Between two chimney tubes of a diffusion pump's jet stack, a ring must let part of the oil vapour out into a downward jet and pass the rest up to two higher jets, whose outlets total about 480 mm². From the lower tube's mouth as datum, that tube is 80 mm outside and 77 mm in bore; a 1.2 mm spun skirt with a 51.6 mm centre hole has its crown's underside 11 mm up, and its wall flares by 13° and is 87.1 mm inside at 3 mm up; the upper tube, 55 mm outside and 52 mm in bore, stands on the skirt. The jet's gap is to be 2.5 mm, an 8 mm aluminium tie rod on the axis clamps the stack at about 250 °C, it comes apart by hand for cleaning, and 200 rings are needed a year.

This ring sets the jet's gap and centres three other pieces, so its diameters must run true to each other. I turn it from 6061, which grows with the aluminium rod, and drill the vapour holes.

- **Lip:** 82 mm across and 3 mm thick. Its upper edge lies 2.5 mm from the skirt, measured square to the skirt's wall.
- **Hub:** 57 mm across and 8 mm high. It holds the skirt at 11 mm and backs the whole edge of the 55 mm tube above.
- **Spigots:** 76.4 mm below and 51.4 mm above. Each enters its tube by 5 mm with 0.3 mm play all round, so the stack parts by hand. The upper one also centres the skirt.
- **Vapour holes:** 22 of 8 mm on a 66 mm circle give 1,106 mm², against about 660 mm² at the gap. The gap therefore meters the jet. The webs between holes are 1.4 mm.
- **Centre bore:** 48 mm, which leaves 1,760 mm² round the rod, well over what the upper jets need.

CAD program (CadQuery, mm):

```python
"""Lower ring."""

import cadquery as cq

WALL = 1.5
LOWER = (80, 334, 55, 2.5, 13, 22, 8, 66)
RING_IN, LIP, HUB_TOP, LEDGE, TUBE_PLAY, CHIMNEY_WALL = 5, 3, 11, 1, 0.3, 3.5
SPUN_T = 1.2
CROWN = HUB_TOP + SPUN_T


def spigot(tube):
    """What enters a drawn jet tube at its least bore."""
    return tube - 2 * (WALL + TUBE_PLAY)


tube, _, above, _, _, count, hole, circle = LOWER

result = (
    cq.Workplane("XY")
    .circle(spigot(tube) / 2)
    .extrude(-RING_IN)
    .faces("<Z")
    .edges()
    .chamfer(0.3)
    .faces(">Z")
    .workplane()
    .circle(tube / 2 + LEDGE)
    .extrude(LIP)
    .faces(">Z")
    .workplane()
    .circle(above / 2 + LEDGE)
    .extrude(HUB_TOP - LIP)
    # What centres the stage's skirt: the ring's spigot for the next tube.
    .faces(">Z")
    .workplane()
    .circle(spigot(above) / 2)
    .extrude(CROWN + RING_IN - HUB_TOP)
    .faces(">Z")
    .edges()
    .chamfer(0.3)
    .faces(">Z")
    .workplane()
    .hole(above - 2 * CHIMNEY_WALL)
    .faces(">Z")
    .workplane(origin=(0, 0, 0))
    .polarArray(circle / 2, 180 + 180 / count, 360, count)
    .hole(hole)
)
```
